Each driven axis of a tilting rotary table for mills turns on this part, whose nose carries either the platter or one end of the cradle. From the nose's end, this is centred on 160 mm over 4 mm and held by six M12 screws on 125 mm, in three pairs with 30 degrees between the two; a 160 mm seal and a 130 by 32 mm taper roller bearing at 36 mm follow, a worm wheel, 90 mm in bore and 36 mm wide, centred at 95 mm, held with the brake's hub by eight M8 screws and two 12 mm dowels on 110 mm, a 90 by 23 mm bearing at 181 mm, the nut that preloads both, and an 80 mm seal up to 231 mm. O-rings seal the nose's face on 98 mm and the brake's hub at 144 mm. Three M3 screws on 73 mm hold a cable guide or a lining in the nose's bore, the lining sealed in a 66 mm seat, and three M4 screws on 72 mm hold a switch cam on the tilt spindle's tail. Cutting puts 600 N m between wheel and nose, cables or coolant pass through, the platter's 82.55 mm bore continues 37 mm inside, and 100 are made yearly.

Cables or coolant need the middle, so this is a hollow shaft, stepped down from the nose so that bearings, wheel and brake slide on from the tail. It is turned from 42CrMo4, nitrided to give the seal lips a hard land, and ground on its seats.

A 146 mm collar backs the main bearing. Behind that bearing a 128 mm shoulder takes the screws and dowels of wheel and brake; it leaves 0.46 mm before the wheel for a shim. The cutting torque enters there, so the slimmer tail carries none of it. The weakest section on the way to the nose is a grinding relief, 127 mm outside and 82.55 mm inside: 600,000 N mm / 330,000 mm³ = 1.8 N/mm². Bore and bearings set the sizes, not strength.

The bore narrows to 64 mm and leaves 8 mm of wall at the 80 mm tail. The nut's M90x2 thread starts from a relief under the rear bearing, so the nut can press the bearing home.

CAD program (build123d, mm):

```python
"""Spindle. z runs from nose to tail; z = 0 lies 4 mm behind the nose's end, from which the brief counts."""

from math import cos, radians, sin, tan
from build123d import *

SLIP, TIGHT = 0.03, 0.03  # clearance of a pilot and interference of a bearing seat, on the diameter
BREAK, LEAD_IN = 0.5, 1.5  # chamfers on cut edges, and where a seal or bearing enters
RELIEF_R = 1.5  # the half-round relief at a ground shoulder
DRILL_POINT = 118
DOWEL_D = 12
PLATTER_T = 50.8
PILOT_D = 82.55
NOSE_D, NOSE_PILOT, NOSE_CIRCLE, NOSE_PAIR = 160, 4, 125, 15
SPINDLE_BORE = 64
TAIL_D = 80
PILOT_DEEP = 76
NOSE_RING = 98
MAIN_BEARING, MAIN_U = (130, 180, 32), 32  # taper roller 32926
REAR_BEARING, REAR_U = (90, 125, 23), 177  # taper roller 32918
WHEEL_U = 91
END_U = 232
SHIM_T = 0.46  # under the worm wheel; its thickness is chosen at assembly, for tooth contact
WHEEL_CIRCLE = 110
GROOVE_W = 4
GROOVE_DEEP = 2.4
GROOVE_R = 0.75
THIN_W = 2.7
THIN_DEEP = 1.5
LOCKNUT = (104, 120, 16, 10, 4)
HUB_RING_U = 140
MAIN_SEAT = MAIN_BEARING[0] + TIGHT
MAIN_END, REAR_END = MAIN_U + MAIN_BEARING[2], REAR_U + REAR_BEARING[2]
THREAD_END = REAR_END + LOCKNUT[2] + 1
SLEEVE_FLANGE = 8
SLEEVE_SEAT = (66, 20)
SLEEVE_CIRCLE = 73
SLEEVE_U = PILOT_DEEP - PLATTER_T
PILOT_FLOOR = SLEEVE_U + SLEEVE_FLANGE
WHEEL_FACE = 36
WHEEL_SHOULDER = WHEEL_U - WHEEL_FACE / 2 - SHIM_T
DOWEL_OUT = 12
DOWEL_SLIP_D = DOWEL_D + SLIP
PITCH = {3: 0.5, 4: 0.7, 5: 0.8, 6: 1, 8: 1.25, 10: 1.5, 12: 1.75, 16: 2, 24: 3}
FLIP = Rot(180, 0, 0)
UNDER = (Align.CENTER, Align.CENTER, Align.MAX)


def polar(r, angle):
    return r * cos(radians(angle)), r * sin(radians(angle))


def circle(d, count, z=0, start=0):
    return [Pos(*polar(d / 2, start + 360 * k / count), z) for k in range(count)]


def raised(places, by):
    return [p * Pos(0, 0, by) for p in places]


NOSE_HOLES = [p for side in (-1, 1) for p in circle(NOSE_CIRCLE, 3, 0, 180 + side * NOSE_PAIR)]
NOSE_THREADS = [p * Pos(0, 0, -NOSE_PILOT) * FLIP for p in NOSE_HOLES]
WHEEL_HOLES, DISC_HOLES = circle(WHEEL_CIRCLE, 8), circle(WHEEL_CIRCLE, 8, 0, 22.5)
WHEEL_DOWELS = DISC_HOLES[::4]
CAM_HOLES, SLEEVE_HOLES = circle((SPINDLE_BORE + TAIL_D) / 2, 3), circle(SLEEVE_CIRCLE, 3, 0, 60)


def turned(*points, mode=Mode.ADD):
    """A profile of (radius, z), revolved about z; a third number chamfers that corner."""
    with BuildSketch(Plane.XZ) as profile:
        Polygon(*(p[:2] for p in points), align=None)
        for r, z, size in (p for p in points if len(p) > 2 and p[2]):
            chamfer(profile.vertices().sort_by_distance((r, z))[0], size)
    revolve(profile.sketch, Axis.Z, mode=mode)


def ring(bore, outside, z0, z1, mode=Mode.ADD, edge=0):
    turned((bore / 2, z0, edge), (outside / 2, z0, edge), (outside / 2, z1, edge), (bore / 2, z1, edge), mode=mode)


def undercut(d, z, way=1):
    """Relief for the grinding wheel, on the seat of this diameter that runs one way from a shoulder at z."""
    with BuildSketch(Plane.XZ) as relief:
        with Locations((d / 2 + RELIEF_R, z + way * RELIEF_R)):
            SlotCenterToCenter(2 * RELIEF_R, 2 * RELIEF_R)
    revolve(relief.sketch, Axis.Z, mode=Mode.SUBTRACT)


def o_ring_groove(d, z, inside=False, width=GROOVE_W, deep=GROOVE_DEEP):
    ring(*((d - 1, d + 2 * deep) if inside else (d - 2 * deep, d + 1)), z - width / 2, z + width / 2, Mode.SUBTRACT)


def face_groove(mean_d, z, width=GROOVE_W, deep=GROOVE_DEEP):
    with BuildSketch(Plane.XZ) as groove:
        with Locations((mean_d / 2, z)):
            RectangleRounded(width, 2 * deep, GROOVE_R)
    revolve(groove.sketch, Axis.Z, mode=Mode.SUBTRACT)


def drill(places, d, depth):
    with Locations(*places):
        Cylinder(d / 2, depth, align=UNDER, mode=Mode.SUBTRACT)


def tap(places, size, depth, pitch=None):
    """A blind thread; the core hole goes two pitches further and ends in the drill's point."""
    pitch = pitch or PITCH[size]
    core, floor = round(size - pitch, 1) / 2, -depth - 2 * pitch
    with BuildPart() as hole:
        turned((0, 0), (size / 2, 0), (size / 2, -depth), (core, -depth - pitch / 2), (core, floor), (0, floor - core / tan(radians(DRILL_POINT / 2))))
    with Locations(*places):
        add(hole.part, mode=Mode.SUBTRACT)


def spindle_body(seat_u, land, shoulder, holes, end):
    """Nose, main bearing seat, the points of a land, a shoulder with eight threads, rear bearing seat, the locknut's thread and the tail."""
    nose, main, back, tail = (NOSE_D - SLIP) / 2, MAIN_SEAT / 2, REAR_BEARING[0] / 2, TAIL_D / 2
    turned((0, -NOSE_PILOT), (nose, -NOSE_PILOT, 1), (nose, MAIN_U - 6), (nose - 2, MAIN_U - 2), (main + 8, seat_u - 2), (main + 8, seat_u, BREAK),
           (main, seat_u), (main, MAIN_END), *land, (back, shoulder), (back, THREAD_END, LEAD_IN), (tail, THREAD_END), (tail, end - 2), (tail - 0.7, end), (0, end))
    for d, z in ((MAIN_SEAT, seat_u), (REAR_BEARING[0], shoulder), (TAIL_D, THREAD_END)):
        undercut(d, z)
    # the thread's relief lies under the bearing, so that the nut can preload it
    turned((back, REAR_END - 5), (back - LEAD_IN, REAR_END - 5), (back - LEAD_IN, REAR_END - 1), (back, REAR_END - 1 + LEAD_IN), mode=Mode.SUBTRACT)
    tap(NOSE_THREADS, 12, 23)
    tap(raised(holes, shoulder), 8, 17)


bore, pilot, land = SPINDLE_BORE / 2, PILOT_D / 2, MAIN_SEAT / 2 - 1
seat, seat_end = SLEEVE_SEAT[0] / 2, PILOT_FLOOR + SLEEVE_SEAT[1] + 2
with BuildPart() as spindle:
    spindle_body(MAIN_U, [(land, MAIN_END + 3), (land, WHEEL_SHOULDER, BREAK)], WHEEL_SHOULDER, WHEEL_HOLES, END_U)
    turned((0, -NOSE_PILOT), (pilot + BREAK, -NOSE_PILOT), (pilot, BREAK - NOSE_PILOT), (pilot, PILOT_FLOOR, 1), (seat + BREAK, PILOT_FLOOR),
           (seat, PILOT_FLOOR + LEAD_IN), (seat, seat_end), (bore, seat_end + 2), (bore, END_U - BREAK), (bore + BREAK, END_U), (0, END_U), mode=Mode.SUBTRACT)
    face_groove(NOSE_RING, -NOSE_PILOT)
    o_ring_groove(REAR_BEARING[0], HUB_RING_U, width=THIN_W, deep=THIN_DEEP)
    tap([hole * FLIP for hole in raised(SLEEVE_HOLES, PILOT_FLOOR)], 3, 7)
    tap(raised(CAM_HOLES, END_U), 4, 9)
    drill(raised(WHEEL_DOWELS, WHEEL_SHOULDER), DOWEL_SLIP_D, DOWEL_OUT + 3)

result = spindle.part
```
